This is the rear shell of a tilting camera pod, and the pod hangs on it. Take the tilt axis as origin, x forward. The front shell meets it at x = 6 mm over a gasket squeezed to 0.4 mm; their joint face is 46 mm wide and 62 mm high, with round lobes above and below. The front shell has a 39 mm square recess with 4.2 mm corners, and M3 threads 25 mm above and below the axis. The camera board is 32 mm square with M2 holes 28 mm apart; its back lies at x = 7.5 mm, and leads pass behind and round it. Shafts enter from both sides with an M8 x 0.75 thread, a shoulder 18.5 mm from the middle and a 9 mm pilot; leads come in through one of them. The fork's cheeks are 47 mm apart, and its root stands 34.5 mm behind the axis, with 4.2 mm radii where it meets the cheeks. The pod tilts 95 degrees each way, in sewage, to IP68. 200 a year.

The back has to turn past the fork's root. A square block 32 mm deep and 62 mm high would sweep 44.6 mm, so I round it to 32 mm about the tilt axis. That leaves 2.5 mm behind it, but plain side edges would pass the root's round corners, the tightest place, with only about 0.1 mm. That is too little: the pod can sit 0.1 mm to one side in its bearings, which would leave 0.04 mm, less than milling errors can take. So both side edges of the round back have a 1 mm chamfer, which opens the gap at the corners to 0.4 mm, and still leaves 0.3 mm with the pod to one side.

It is milled from 6061-T6. A 38.9 mm square spigot enters the front shell's recess and locates it; its face at x = 7.5 mm carries the camera. Two crossing reliefs 2.5 mm deep leave four corner lands with M2 threads, so the lamp leads can pass under the board and round its edges. Behind them a well 22 x 33 mm and 24 mm deep takes the other leads.

Each side keeps 12 mm of wall beside the well. That gives the shaft 7.5 mm of thread and a 9 mm pilot bore 4.5 mm deep, with a lead for its O-ring. The pilot bore comes within 1.1 mm of the gasket face, and the lead at its mouth within 0.6 mm, the thinnest place.

Two M3 screws go in from behind, in 6 mm counterbores outside the spigot and so outside the sealed room.

CAD program (CadQuery, mm):

```python
"""Pod back."""

import math
import cadquery as cq

LEAD_IN = 0.5  # at the mouth of a seat
GASKET_GAP = 0.4
TRUNNION_PILOT = 9
TRUNNION_THREAD = 8
TRUNNION_SHOULDER = 18.5
POD_Y = 23
POD_Z = 23.5
POD_LOBE = (20, 11)
POD_BACK_R = 32
POD_BACK_CHAMFER = 1  # lets the side edges of the round back pass the round corners of the fork's root
POD_SEAM = 6
POD_ROOM, POD_WELL, POD_SCREW_Z = 19.5, (22, 33, 24), 25
CAMERA_RELIEF = (36, 23, 2.5)  # the camera board stands on four corner lands, and the lamps' cores pass round its edges
CAMERA_HOLES = [(a * 14, b * 14) for a in (1, -1) for b in (1, -1)]
PITCH = {1.6: 0.35, 2: 0.4, 2.5: 0.45, 3: 0.5, 4: 0.7, 5: 0.8, 6: 1, 8: 1.25}
CLEAR = {1.6: 1.8, 2: 2.4, 3: 3.4, 4: 4.5, 6: 6.6}


def front(x):
    """A workplane across the pod that looks forward; its axes are y and z."""
    return cq.Workplane("YZ", origin=(x, 0, 0))


def point(d):
    """Length of a 140 degree drill's point."""
    return d / 2 * math.tan(math.radians(20))


def tapped(d, depth):
    """A blind thread over its tap drill, along x with its mouth at the origin."""
    drill = d - PITCH[d]
    end = depth + 1.6 * PITCH[d]
    return (
        cq.Workplane("XY")
        .polyline([
            (0, 0), (0, d / 2), (-depth, d / 2),
            (-depth, drill / 2), (-end, drill / 2), (-end - point(drill), 0),
        ])
        .close()
        .revolve(360, (0, 0), (1, 0))
    )


POD_SCREWS = [(0, s * POD_SCREW_Z) for s in (1, -1)]
SPIGOT_X = POD_SEAM + 1.5

x, (width, length, depth), (span, across, relief) = POD_SEAM - GASKET_GAP, POD_WELL, CAMERA_RELIEF

# pod section
z, r = POD_LOBE
lobes = front(-POD_BACK_R).pushPoints([(0, z), (0, -z)]).circle(r).extrude(POD_BACK_R + x)
body = (
    front(-POD_BACK_R)
    .rect(2 * POD_Y, 2 * POD_Z)
    .extrude(POD_BACK_R + x)
    .edges("|X")
    .fillet(3)
    .union(lobes)
    .edges("|X")
    .filter(lambda e: abs(abs(e.Center().z) - POD_Z) < 0.01 and abs(e.Center().y) < r + 1)
    .fillet(7)
)

# the chamfer runs about the tilt axis
round_back = (
    cq.Workplane("XZ", origin=(0, POD_Y, 0))
    .circle(POD_BACK_R)
    .extrude(2 * POD_Y)
    .edges("%CIRCLE")
    .chamfer(POD_BACK_CHAMFER)
)
body = body.intersect(round_back)

# spigot
room = 2 * (POD_ROOM - 0.05)
body = body.union(front(x).rect(room, room).extrude(SPIGOT_X - x).edges("|X").fillet(4.2))

# well and camera seat
body = body.cut(front(SPIGOT_X).slot2D(length, width, 90).extrude(-depth))
for w, h in ((span, across), (across, span)):
    body = body.cut(front(SPIGOT_X).rect(w, h).extrude(-relief).edges("|X").fillet(3.2))
thread = tapped(2, 5.2)
for hole_y, hole_z in CAMERA_HOLES:
    body = body.cut(thread.translate((SPIGOT_X, hole_y, hole_z)))

# screws from the back
screw_plane = cq.Plane(origin=(-POD_BACK_R, 0, 0), xDir=(0, -1, 0), normal=(-1, 0, 0))
body = (
    body.copyWorkplane(cq.Workplane(screw_plane))
    .pushPoints(POD_SCREWS)
    .cboreHole(CLEAR[3], 6, POD_BACK_R - 5)
)

# trunnion bore
pilot, bore = TRUNNION_PILOT / 2, TRUNNION_THREAD / 2
trunnions = (
    cq.Workplane("XY")
    .polyline([
        (0, -POD_Y),
        (pilot + LEAD_IN, -POD_Y),
        (pilot, -POD_Y + LEAD_IN),
        (pilot, -TRUNNION_SHOULDER),
        (bore, -TRUNNION_SHOULDER),
        (bore, TRUNNION_SHOULDER),
        (pilot, TRUNNION_SHOULDER),
        (pilot, POD_Y - LEAD_IN),
        (pilot + LEAD_IN, POD_Y),
        (0, POD_Y),
    ])
    .close()
    .revolve(360, (0, 0), (0, 1))
)

result = body.cut(trunnions)
```
